The thumb closes a pair of pinking shears through this handle, which must give a smooth, clear opening of at least 28 × 22 mm and carry 100 N up to 100 mm from the pivot. Measured from the pivot axis, with the handle toward +X, it holds a finished steel blade that enters 31 mm out, 32° from +X toward −Y: a plate from z = −5 to −2.5, with a flange along its −Y edge up to z = 0.8, a 4 mm hole at (48, −23.5) and a point ending at x = 65.5. It must also end the closing stroke by meeting the rim of the finger loop near (95, −22), and it lives indoors in damp hands, 100,000 a year.

A grip that must follow the thumb and hold an irregular tang is best moulded in place. ABS is injected round the finished blade, and the plastic that runs through the 4 mm hole keeps the handle from sliding off.

The shank covers the steel by 1.5 mm on both sides, from z = −6.5 to 2.3. The loop is a solid band about 6 mm thick, since a heavier one would cool slowly. Its opening is 33 × 26 mm at the narrowest and widens both ways, with a broad bevel where the thumb presses.

The mould parts at z = 0 outside and along a tilted plane at the lip of the opening. Faces leave the parting with 2° of draft.

A spur 4.5 mm high stands on the loop and meets the finger loop. As part of the moulding, the stop costs no extra piece.

CAD program (FreeCAD, mm):

```python
"""Thumb handle."""

import FreeCAD as App
import Part
from FreeCAD import Vector
from math import cos, exp, radians, sin, sqrt, tan

SHEET = 2.5
BEND_R = 2.5  # inside; so tight that the flange is annealed between two blows
PLATE_GAP = 5  # between the two plates
INNER_Z = -PLATE_GAP / 2
OUTER_Z = INNER_Z - SHEET
TIP_X = -103
CORNER_R = 1.5
HALF_WIDTH = 10.8  # pivot to flange, and pivot to back
CRANK_X, CRANK_R, CRANK_ANGLE = 5.5, 20, 34  # where the thumb blade's flange turns toward its handle
THUMB_SHANK = [(17.5, HALF_WIDTH), (31, -10)]
THUMB_TANG = [(68, -25.5), (58, -29.5), (58, -46)]
KEY_D = 4  # the plastic runs through this hole in each tang
THUMB_KEY = (48, -23.5)
RIM = [(TIP_X - 1, 2.3), (45, 0.6), (58, -2), (80, -2)]  # x, z of the flange's rim
THUMB_OUTLINE = [(18, -7, 2, 2), (17.5, -15, 2, 2), (24, -21.5, 2, 2.5), (32, -28, 2, 3), (42, -36.5, 2, 4.5), (51.5, -46, 2.5, 8.5), (60, -56.5, 2.5, 8.5),
                 (70, -66, 2.5, 8.5), (78.5, -70.5, 2.5, 8.5), (88, -70.5, 2.5, 8), (97, -65.5, 3, 6), (103, -56, 4.5, 4.5), (104, -44, 7, 3),
                 (102, -32.5, 9, 3), (97, -27, 9, 3), (88, -25, 6, 2.5), (78, -24, 5, 2), (65, -21.5, 9, 2), (54, -17, 4, 2), (43, -12, 2, 2),
                 (33, -7, 2, 2), (25, -3.5, 2, 2)]
THUMB_HOLE = [(70.5, -53.5, 8, 2.5, 3, -7.5), (77, -59, 8, 2.5, 3, -7.5), (84, -60, 8, 2.5, 2.5, -6.5), (91, -56.5, 6, 3, 1.2, -4.5),
              (94.5, -48, 3, 6, 3, -3), (92, -39, 2.5, 9, 3.8, -4), (84, -32.5, 2.5, 7, 4.2, -4.5), (74.5, -30.5, 2.5, 6, 2, -6),
              (67, -33.5, 9, 8, 0.3, -6.5), (63, -41, 14, 4, 2.3, -6.5), (65, -47, 12, 2.5, 2.3, -6.5)]
THUMB_LIP = Vector(84, -43, 0), Vector(-0.16, -0.16, 1)  # origin and normal of a plane
THUMB_FRONT = (31, -32)
FRONT_CHAMFER = 1.2
BACK_HIGH = 6.5  # on the plate's side of the parting
SHANK_HIGH = 2.3  # on the flange's side
BLEND = 6  # length over which the shank rises into the loop
CROWN_R = 1.6  # over this a wide bevel or flank rounds off at each end
DRAFT = 2
STATIONS = 64  # sections round a loop
SPUR = [(89.5, -21), (88.5, -28.5), (103, -36), (101, -23)]  # stops the edges 2.4 past each other at the tips, still in mesh
SPUR_NEAR, SPUR_FAR, SPUR_R = 3, 1.5, 1  # heights on each side of the parting


def polygon_face(points):
    return Part.Face(Part.makePolygon([*points, points[0]]))


def solid_from(skin):
    """The solid inside a closed set of faces."""
    shape = Part.Compound(skin)
    shape.sewShape(1e-4)
    return Part.Solid(shape.Shells[0])


def thumb_tang():
    """The thumb blade behind its crank: plate and flange, with the key hole."""
    wide, top, crank = 3 * HALF_WIDTH, -INNER_Z, radians(CRANK_ANGLE)
    start = Vector(CRANK_X + CRANK_R * sin(crank), -HALF_WIDTH - CRANK_R * (1 - cos(crank)), 0)
    corners = [(0, HALF_WIDTH), *THUMB_SHANK, *THUMB_TANG, (0, THUMB_TANG[-1][1])]
    deep = 2 * PLATE_GAP
    outline = polygon_face([Vector(x, y, -deep) for x, y in corners]).extrude(Vector(0, 0, 2 * deep))
    upright = [edge for edge in outline.Edges if edge.BoundBox.ZLength > deep]
    outline = outline.makeFillet(CORNER_R, upright)
    outline = outline.cut(Part.makeCylinder(KEY_D / 2, 2 * deep, Vector(*THUMB_KEY, -deep)))
    # the flange's rim
    rim = [*RIM, (RIM[-1][0], 2 * top), (RIM[0][0], 2 * top)]
    above_rim = polygon_face([Vector(x, TIP_X, z) for x, z in rim]).extrude(Vector(0, -2 * TIP_X, 0))
    # plate and flange
    outer_r = BEND_R + SHEET
    bend_z = OUTER_Z + outer_r
    a = Vector(0, 0, top)
    b = Vector(0, 0, bend_z)
    c = Vector(0, outer_r, OUTER_Z)
    d = Vector(0, wide, OUTER_Z)
    e = Vector(0, wide, INNER_Z)
    f = Vector(0, outer_r, INNER_Z)
    g = Vector(0, SHEET, bend_z)
    h = Vector(0, SHEET, top)
    outer_middle = Vector(0, outer_r - outer_r / sqrt(2), bend_z - outer_r / sqrt(2))
    inner_middle = Vector(0, outer_r - BEND_R / sqrt(2), bend_z - BEND_R / sqrt(2))
    profile = Part.Wire([
        Part.makeLine(a, b),
        Part.Arc(b, outer_middle, c).toShape(),
        Part.makeLine(c, d),
        Part.makeLine(d, e),
        Part.makeLine(e, f),
        Part.Arc(f, inner_middle, g).toShape(),
        Part.makeLine(g, h),
        Part.makeLine(h, a),
    ])
    sheet = Part.Face(profile).extrude(Vector(75, 0, 0))
    sheet.Placement = App.Placement(start, App.Rotation(Vector(0, 0, 1), -CRANK_ANGLE))
    return sheet.common(outline).cut(above_rim)


def closed_curve(rows):
    points = [Vector(*row[:2]) for row in rows]
    # a tiny step at each end sets the direction there
    step = (points[1] - points[-1]).normalize() * 1e-4
    curve = Part.BSplineCurve()
    curve.interpolate([points[0], points[0] + step, *points[1:], points[0] - step, points[0]])
    return curve


def at_share(curve, share):
    """Place and direction at a share of a curve's length."""
    place, direction = curve.getD1(curve.parameterAtDistance(share * curve.length(), curve.FirstParameter))
    return place, direction.normalize()


def nearest(curve, point, samples=100):
    """The point of a closed curve that lies nearest to a given one."""
    k = min(range(samples), key=lambda k: (at_share(curve, k / samples)[0] - point).Length)
    low, high = (k - 1) / samples, (k + 1) / samples
    for _ in range(36):
        middle = (low + high) / 2
        place, direction = at_share(curve, middle % 1)
        if (point - place).dot(direction) > 0:
            low = middle
        else:
            high = middle
    return at_share(curve, low % 1)[0]


def sizes_at(rows, point, reach):
    """The rows' sizes at a point, blended from the rows within about reach of it."""
    weights = [exp(-((Vector(*row[:2]) - point).Length / reach) ** 2) for row in rows]
    return [sum(size * weight for size, weight in zip(column, weights)) / sum(weights) for column in list(zip(*rows))[2:]]


def cross_sections(outline, hole, lip_plane, side):
    """At each station: the hole's lip, the crown of the rim, its shoulder and the outer edge in plan, and the heights of lip and crown."""
    rim, eye = closed_curve(outline), closed_curve(hole)
    origin, normal = lip_plane
    for k in range(STATIONS):
        edge, direction = at_share(rim, k / STATIONS)
        flanks = sizes_at(outline, edge, 10)
        inside = edge + Vector(0, 0, 1).cross(direction) * min(flanks)
        lip = nearest(eye, inside)
        shoulder = inside + (lip - inside).normalize() * min(flanks[side] - min(flanks), (lip - inside).Length - 1.5 * CROWN_R)
        bevel, crown_z = sizes_at(hole, lip, 6)[side::2]
        crown = lip + (shoulder - lip) * min(bevel / (shoulder - lip).Length, 0.9)
        lip_z = (origin - lip).dot(normal) / normal.z
        yield lip, crown, shoulder, edge, lip_z, crown_z


def slope(foot, head, foot_z, head_z, t):
    """Place and height on a curve that leaves the parting with draft and ends level: round if narrow, straighter if wide."""
    wide, high = (head - foot).Length, head_z - foot_z
    level, upright = min(0.55, CROWN_R / wide), min(0.55, CROWN_R / min(wide, abs(high)))
    early, late = 3 * t * (1 - t) ** 2 * upright, 3 * t**2 * (1 - t)
    along = early * abs(high) / wide * tan(radians(DRAFT)) + late * (1 - level) + t**3
    return foot + (head - foot) * along, foot_z + high * (early + late + t**3)


def ease(share):
    return 1 if share > 1 else share**2 * (3 - 2 * share)


def contour(sections, band, t, shank_z):
    """A line round the loop, the share t of the way up its bevel, across its top or up its flank."""
    points = []
    for lip, crown, shoulder, edge, lip_z, crown_z in sections:
        top = (shoulder - crown).Length
        drop = (shank_z - crown_z) * ease(top / BLEND)
        if band == "bevel":
            point, z = slope(lip, crown, lip_z, crown_z, t)
        elif band == "top":
            point, z = crown + (shoulder - crown) * t**2, crown_z + drop * ease(t**2 * max(1, top / BLEND))
        else:
            point, z = slope(edge, shoulder, 0, crown_z + drop, t)
        points.append(point + Vector(0, 0, z))
    edges = []
    for half in (range(-STATIONS // 2, 1), range(STATIONS // 2 + 1)):
        curve = Part.BSplineCurve()
        curve.interpolate(Points=[points[k] for k in half], Parameters=[float(k) for k in half])
        edges.append(curve.toShape())
    return Part.Wire(edges)


def loop_body(outline, hole, lip_plane):
    """Loop and shank: on each side of the parting, three lofts from the hole to the outline."""
    skin = []
    for side, shank_z in enumerate((SHANK_HIGH, -BACK_HIGH)):
        sections = list(cross_sections(outline, hole, lip_plane, side))
        for band, steps in (("bevel", 8), ("top", 16), ("flank", 8)):
            contours = [contour(sections, band, k / steps, shank_z) for k in range(steps + 1)]
            skin += Part.makeLoft(contours, False, False, False, 8).Faces
    body = solid_from(skin)
    if not body.isValid():
        body.fix(1e-7, 1e-7, 1e-7)
    return body


def grip(outline, hole, lip_plane, front, spur):
    """A handle as its mould shapes it, with the tang's room filled."""
    (reach, direction), lean = front, tan(radians(DRAFT))
    # the front face, square where the mould shuts on the plate
    up, down = SHANK_HIGH - FRONT_CHAMFER, FRONT_CHAMFER - BACK_HIGH
    profile = [(0, down - 3), (reach + 4, down - 3), (reach + (INNER_Z - down) * lean, down), (reach, INNER_Z), (reach, 0),
               (reach + up * lean, up), (reach + 4, up + 3), (0, up + 3)]
    ahead = polygon_face([Vector(x, -30, z) for x, z in profile]).extrude(Vector(0, 60, 0))
    ahead = ahead.rotated(Vector(0, 0, 0), Vector(0, 0, 1), direction)
    return loop_body(outline, hole, lip_plane).cut(ahead).fuse(spur)


def spur_half(high):
    """The closing stop, from the parting up."""
    foot = [Vector(*corner) for corner in SPUR]
    inset = high * tan(radians(DRAFT))
    head = []
    for k, corner in enumerate(foot):
        before = (corner - foot[k - 1]).normalize()
        after = (foot[(k + 1) % len(foot)] - corner).normalize()
        head.append(corner + (after - before) * (inset / before.cross(after).z) + Vector(0, 0, high))
    sides = [polygon_face([foot[k - 1], foot[k], head[k], head[k - 1]]) for k in range(len(foot))]
    block = solid_from([polygon_face(foot[::-1]), polygon_face(head), *sides])
    return block.makeFillet(SPUR_R, [edge for edge in block.Edges if edge.BoundBox.ZMax > high / 2])


def thumb_grip():
    spur = spur_half(SPUR_FAR).fuse(spur_half(SPUR_NEAR).mirror(Vector(0, 0, 0), Vector(0, 0, 1)))
    return grip(THUMB_OUTLINE, THUMB_HOLE, THUMB_LIP, THUMB_FRONT, spur)


result = thumb_grip().cut(thumb_tang())
Part.show(result)
```
